A drone's two-blade propellers fold for transport; this is the blade for rotors that turn anticlockwise, seen from above. It pivots on an 8 mm pin, 32 mm from the rotor's axis, in a 9 mm gap that also holds two 0.5 mm washers and a spring washer of 0.7 mm. A stop rib on the hub, 16 mm long, has its outer face 15 mm inboard of the pin; the blade must swing about 100 degrees either way before it meets the rib. The next rotor's axis is 810 mm away, so the tip must stay within 400 mm of its own. Each blade lifts 20 N in hover at 2,200 rpm and up to 75 N at 4,200 rpm. It flies in rain and dust, and 360 are needed a year.

Twist, a thin edge and equal weight from blade to blade call for a mould, and 360 a year carry its cost. Glass-filled nylon gives the stiffness.

The tip lies 353 mm from the pin, 385 mm from the rotor's axis. Chord peaks at 54 mm near the root and falls to 17 mm; pitch falls from 18 to 7 degrees as the speed rises. The trailing edge stays about 1 mm thick and ends in a round, so that it fills and doesn't chip.

At about 57 g the blade pulls 1.9 kN at full speed: 23 MPa on the 83 mm² neck. Thrust adds bending there. I set the outer wing 2 to 3 mm above the eye's middle, so that the pull works against it; the neck still needs a spin test.

The eye is 7.3 mm thick and cored from both faces, which avoids a heavy lump that would sink. Two shoulders beside it meet the hub's rib before the wing touches the hub. They don't keep the two blades apart: folded to the same side, these touch each other a few degrees past parallel, so stow them parallel or slightly spread.

CAD program (CadQuery, mm):

```python
"""Propeller blade CCW."""

import math
import cadquery as cq

PROP_D = 770
BLADE_PIVOT = 32
ROOT_R = 12
ROOT_T = 7.3
BLADE_PIN_D = 8
BLADE_ROWS = [  # from the pivot; leading edge ahead, and up; chord in plan; pitch angle; thickness
    (9, 7, 0, 14, 0, 4.2), (14, 13, 0.2, 26, 2, 4.3), (23, 17, 2, 37, 8, 4.4), (35, 20, 4.5, 47, 14.5, 4.4), (52, 22, 7, 53, 18, 4.4), (80, 23, 8, 54, 18, 4.4),
    (125, 23, 7.5, 51, 16, 4.2), (180, 22, 6.5, 46, 13.5, 3.8), (235, 20, 5.5, 41, 11.5, 3.2), (285, 17, 4.7, 35, 9.5, 2.6), (320, 14, 4.3, 29, 8.5, 2.1), (340, 11, 4.1, 24, 7.5, 1.8),
    (PROP_D / 2 - BLADE_PIVOT, 7, 4, 17, 7, 1.4),
]  # the wing is set above its eye, so that its own pull takes the thrust's bending off the neck
BLADE_CAMBER, BLADE_EDGE = 0.035, 1  # the trailing edge keeps this thickness and ends in a round, so that it fills and doesn't chip
ROOT_CORE_R, ROOT_WEB = (6.6, 8.8), 3.8
ROOT_STOP, ROOT_STOP_D, ROOT_STOP_T = (11, 10), 6, 5  # the root's shoulders, which meet the hub's rib before the wing meets the hub


def airfoil(row, side):
    """The upper (1) or lower (-1) line of a blade's section, from the leading to the trailing edge."""
    x, ahead, up, chord, pitch, thickness = row
    slope = math.tan(math.radians(pitch))
    points = []
    for k in range(11):
        u = (1 - math.cos(math.pi * k / 10)) / 2
        land = BLADE_EDGE * (4 * u * (1 - u)) ** (0.25 if u < 0.5 else 0.05)
        swell = 2.6 * math.sqrt(u) * (1 - u) * (thickness - BLADE_EDGE) + land
        camber = BLADE_CAMBER * min(pitch / 7, 1) * chord * 4 * u * (1 - u)
        points.append(cq.Vector(x, ahead - u * chord, up - slope * u * chord + camber + side * swell / 2))
    noses = [cq.Vector(0, -chord / 60, side * thickness / 6), cq.Vector(0, -chord / 300, -side * BLADE_EDGE)]
    return cq.Edge.makeSpline(points, tangents=noses, parameters=list(range(11)), scale=False)


def blade_wing():
    """Lofted through stations that lie on fair curves between the rows."""
    spans, count = [math.sqrt(row[0]) for row in BLADE_ROWS], 20
    curves = [
        cq.Edge.makeSpline([cq.Vector(span, row[column], 0) for span, row in zip(spans, BLADE_ROWS)], parameters=spans)
        for column in range(1, 6)
    ]
    stations = [spans[0] + (spans[-1] - spans[0]) * k / count for k in range(1, count)]
    between = [(span ** 2, *[curve.positionAt(span, mode="parameter").y for curve in curves]) for span in stations]
    rows = (BLADE_ROWS[0], *between, BLADE_ROWS[-1])
    return cq.Solid.makeLoft([cq.Wire.assembleEdges([airfoil(row, 1), airfoil(row, -1)]) for row in rows])


def blade_root():
    """The eye, cored out from both faces; its rim is crowned, and so draws both ways from the parting."""
    r, h, bore = ROOT_R, ROOT_T / 2, BLADE_PIN_D / 2 + 0.08
    inner, outer = ROOT_CORE_R
    core = [(outer, h), (outer - 0.3, ROOT_WEB / 2), (inner + 0.3, ROOT_WEB / 2), (inner, h)]
    eye = (
        cq.Workplane("XZ")
        .moveTo(r - 0.8, -h)
        .threePointArc((r, 0), (r - 0.8, h))
        .polyline([*core, (bore, h), (bore, -h), *[(u, -v) for u, v in core[::-1]]], includeCurrent=True)
        .close()
        .revolve(360, (0, 0, 0), (0, 1, 0))
    )
    shoulders = (
        cq.Sketch()
        .push([(ROOT_STOP[0], 0)])
        .slot(2 * ROOT_STOP[1], ROOT_STOP_D, angle=90)
        .reset()
        .circle(outer + 1, mode="s")
    )
    stop = cq.Workplane("XY").placeSketch(shoulders).extrude(ROOT_STOP_T / 2, both=True, taper=2)
    land = cq.Workplane("YZ", origin=(0.25 - r, 0, 0)).rect(4 * r, 4 * r).extrude(-r)  # the gate's land
    return eye.union(stop).cut(land)


def make_blade_ccw():
    return cq.Workplane(obj=blade_wing()).union(blade_root())


result = make_blade_ccw()
```
